Lower skin of a UAV's detachable starboard wing panel, the one that carries the video antenna. It is bonded over plywood ribs and the 3 mm rigid foam that backs its flat fields, to a spruce strip behind the leading edge, which ties it to the upper skin, and, inboard of the elevon, to the upper skin along the trailing edge. 100 a year; sun, frost, rain.

Distances outboard from the aircraft's middle / forward from its trailing edge, mm:
- Leading edge 339, 258 and 98, trailing edge 0, −29 and −86, at 411, 598 and 966 outboard. Flat underside, with 2.7° of washout beyond 598; on the line 54 forward it lies 5 mm higher at 598 and 14.5 mm higher at 966 than at 411, a dihedral of 1.5°; the nose curves up 6 to 11 mm.
- Elevon: hinge line from 602/14 to 964/−57; the elevon replaces all behind it.
- Servo, fitted from below: body 671 to 707 / 49 to 79, lugs out to 43 and 85 between 685 and 693, arm reaching in to 662. Its cover's screws: 651 and 709 / 41 and 87.
- Video transmitter, 36 × 44, centred at 929/18, on a hatch with four 2.2 mm screws at 902/−17, 955/−17, 955/53 and 902/79.
- Antenna socket, 6.35 mm thread, at 864/48.

The skin is a shallow trough about 555 mm long, with no undercut from nose to trailing edge. Vacuum-forming ABS suits that shape and 100 a year: one tool, and a router trims the edges and cuts the openings. At 0.9 mm it is light but soft, so the ribs and the foam behind the flat fields must keep it from buckling. Bare ABS turns brittle in the sun, so the outside is painted white, which also keeps it cooler.

The elevon's notch lies 1.2 mm ahead of the hinge line and starts 1.5 mm inboard of the elevon; a 1.6 mm radius in its corner keeps a crack from starting.

The servo's opening is a cross of two rectangles, 52 × 33 and 38 × 46 mm, which follows body, lugs and arm with 1.5 mm or more to spare and leaves skin under the cover's edge. The transmitter gets 44 × 54 mm. Screw holes are 2.5 mm, the antenna's 6.5 mm.

The model, in CadQuery:

```python
"""Left belly skin, as seen from below; in flight it is the starboard one.

x = 0 is the aircraft's middle, and outboard is -x; y points forward from the trailing edge at the middle; z points out of the belly, so the wing lies upside down.
"""

import math
import cadquery as cq

PANEL_SKIN = 0.9
SEAM = 0.1  # at the trimmed edges of the skins
FIN_T = 2
JOINT_X, KINK_X, TIP_X, HALF_SPAN = 409, 598, 966, 1000
PANEL_X = JOINT_X + FIN_T
AXIS_Z = -11  # z of the propeller shaft, and of the leading edge as far out as the panel's inner end
WASHOUT, TWIST_Y = 0.047, 54  # slope of the outer belly, and the line that it turns about
PANEL_ROW = (PANEL_X, 339, 0, -AXIS_Z, 42, 46, 0, 0)
KINK_ROW = (KINK_X, 258, -29, 9.3, 36, 38, -5, WASHOUT)
TIP_ROW = (TIP_X, 98, -86, 6, 24, 22, -14.5, WASHOUT)
PANEL_STATIONS = [PANEL_X + SEAM, KINK_X, TIP_X - SEAM]
TAPPING_CLEAR = 2.5
ANTENNAS, ANTENNA_HOLE = [(-320, 241), (-864, 48)], 6.5
HINGE = [(602, 14), (964, -57)]
HINGE_GAP = 1.2
END_GAP = 1.5
NOTCH_R = 1.6
SERVO_BAYS = [(657, 709, 47.5, 80.5), (660, 698, 41, 87)]
SERVO_SCREWS = [(x, y) for x in (651, 709) for y in (41, 87)]
TIP_BAY = (907, 951, -9, 45)
TIP_SCREWS = [(902, -17), (955, -17), (955, 53), (902, 79)]


def on_section(row, t):
    """A point (y, z) of the section, from the nose (t = 0) to the end of the curved part."""
    _, front, _, nose, run, _, _, _ = row
    return front - run * t * t, -nose + nose * t * math.sqrt((2 - t * t) * (1 + (1 - t * t) ** 2))


def contour(row, wall, steps):
    """Belly of one row, from the nose to the trailing edge, lying a wall inside the surface."""
    points = []
    for k in range(steps + 1):
        (y, z), (y0, z0), (y1, z1) = (on_section(row, k / steps + e) for e in (0, -1e-4, 1e-4))
        inward = wall / math.hypot(y1 - y0, z1 - z0)
        points.append((y - (z1 - z0) * inward, z + (y1 - y0) * inward))
    points.append((row[2], -wall))
    return [(y, z + row[6] + row[7] * (y - TWIST_Y)) for y, z in points]


def contour_at(x, wall=0, steps=20):
    """The same anywhere along the span; the surface is ruled from row to row."""
    a, b = (PANEL_ROW, KINK_ROW) if x < KINK_X else (KINK_ROW, TIP_ROW)
    f = (x - a[0]) / (b[0] - a[0])
    return [(p[0] + f * (q[0] - p[0]), p[1] + f * (q[1] - p[1])) for p, q in zip(contour(a, wall, steps), contour(b, wall, steps))]


def closed(x, points, corners):
    curved = points[:-1]
    return (
        cq.Workplane("YZ", origin=(x, 0, 0))
        .spline(curved, parameters=list(range(len(curved))))
        .polyline([points[-1], *corners], includeCurrent=True)
        .close()
        .val()
    )


def half_wing(stations):
    """The solid between the belly's surface and the chord."""
    wires = []
    for x in stations:
        points = contour_at(x)
        wires.append(closed(x, points, [(points[-1][0], points[-1][1] - 1.6)]))
    return cq.Workplane(obj=cq.Solid.makeLoft(wires, True))


def room(stations, past=8):
    """What lies inside the skin. It runs on past the ends, the trailing edge and the parting, with draft."""
    wires, level = [], -70
    for x in (stations[0] - past, *stations[1:-1], stations[-1] + past):
        points = contour_at(x, PANEL_SKIN)
        (y0, z0), (y1, z1), (front, nose) = points[-2], points[-1], points[0]
        rear, rear_z = y1 - past, z1 - past * (z1 - z0) / (y1 - y0)
        corners = [(rear - 0.05 * abs(level - rear_z), level), (front + 0.05 * abs(level - nose), level)]
        wires.append(closed(x, [*points[:-1], (rear, rear_z)], corners))
    return cq.Workplane(obj=cq.Solid.makeLoft(wires, True))


def hinge_y(x):
    (x0, y0), (x1, y1) = HINGE
    return y0 + (y1 - y0) * (x - x0) / (x1 - x0)


def window(x0, x1, y0, y1, radius):
    return (
        cq.Workplane("XY")
        .center((x0 + x1) / 2, (y0 + y1) / 2)
        .rect(x1 - x0, y1 - y0)
        .extrude(40, both=True)
        .edges("|Z")
        .fillet(radius)
    )


DIHEDRAL = (TIP_ROW[6] - KINK_ROW[6]) / (TIP_X - KINK_X)
PANEL = cq.Plane(
    origin=(0, 0, KINK_ROW[6] - DIHEDRAL * KINK_X - WASHOUT * TWIST_Y),
    xDir=(1, 0, DIHEDRAL),
    normal=(-DIHEDRAL, -WASHOUT, 1),
)  # z = 0 is the outer belly


def elevon_notch():
    x0, x1 = HINGE[0][0] - END_GAP, HALF_SPAN
    return (
        cq.Workplane("XY")
        .polyline([(x0, -120), (x1, -120), (x1, hinge_y(x1) + HINGE_GAP), (x0, hinge_y(x0) + HINGE_GAP)])
        .close()
        .extrude(60, both=True)
        .edges("|Z")
        .fillet(NOTCH_R)
    )


def panel_point(x, y):
    """Where a place on the outer belly lies in plan."""
    p = PANEL.toWorldCoords((x, y, -PANEL_SKIN / 2))
    return p.x, p.y


def panel_skin():
    skin = half_wing(PANEL_STATIONS).cut(room(PANEL_STATIONS)).cut(elevon_notch())
    for opening in (*SERVO_BAYS, TIP_BAY):
        skin = skin.cut(window(*opening, 3.2))
    screws = (
        cq.Workplane("XY")
        .pushPoints([panel_point(*p) for p in SERVO_SCREWS + TIP_SCREWS])
        .circle(TAPPING_CLEAR / 2)
        .extrude(40, both=True)
    )
    return skin.cut(screws)


x, y = panel_point(-ANTENNAS[1][0], ANTENNAS[1][1])
antenna_hole = cq.Workplane("XY", origin=(-x, y, -30)).circle(ANTENNA_HOLE / 2).extrude(30)

result = panel_skin().mirror("YZ").cut(antenna_hole)
```
